In a three-pole disconnector, an earthed steel bar of 7.94 mm diameter moves the live middle blade, and this piece must carry the blade on the bar while insulating it for 660 V. Measured along the bar from mid-blade, two steel lugs start at 2.38 mm each side and end in collars at 6.8 mm; their bores are 13.2 mm. Loose spacers and an earthed link leave at least 27.7 mm of free length on each side. The blade's edge is 17.3 mm from the bar's axis. Up to 257 N passes from bar to lugs, and the lugs turn slightly. Creepage must be at least 14 mm. The quantity is 3,000 a year.

Glass-filled, flame-retardant polyamide insulates and carries the load in one moulding. The pressure under the lugs is only 257/(13 x 8.8) = 2.2 MPa.

A flange 20 mm across and 4.76 mm thick fills the space between the lugs, so they hold the sleeve in place without a fastener. From it a 13 mm spigot runs through each lug and ends 27 mm from mid-blade. That leaves 20 mm of surface between a lug's collar and the bar.

The 8.14 mm bore slips over the bar. It opens at 0.6° toward both ends, so two short cores meet in the middle. The spigots narrow at the same angle, and the wall stays between 1.9 and 2.4 mm.

CAD program (CadQuery, mm):

```python
"""Middle sleeve."""

import math

import cadquery as cq

PLAY = 0.2
BLADE_T = 4.76
CORE_D = 7.938
SLEEVE_D = 13
SLEEVE_IN = 27
FLANGE_D = 20
DRAFT = 0.6

slope = math.tan(math.radians(DRAFT))
sleeve_end_r = SLEEVE_D / 2 - (SLEEVE_IN - BLADE_T / 2) * slope

# A slip fit on the tie bar's core, opening toward each mouth.
waist_r = (CORE_D + PLAY) / 2
mouth_r = waist_r + SLEEVE_IN * slope

result = (
    cq.Workplane("XZ")
    .polyline(
        [
            (waist_r, 0),
            (mouth_r, SLEEVE_IN),
            (sleeve_end_r, SLEEVE_IN),
            (SLEEVE_D / 2, BLADE_T / 2),
            (FLANGE_D / 2, BLADE_T / 2),
            (FLANGE_D / 2, -BLADE_T / 2),
            (SLEEVE_D / 2, -BLADE_T / 2),
            (sleeve_end_r, -SLEEVE_IN),
            (mouth_r, -SLEEVE_IN),
        ]
    )
    .close()
    .revolve(360, (0, 0, 0), (0, 1, 0))
)
```
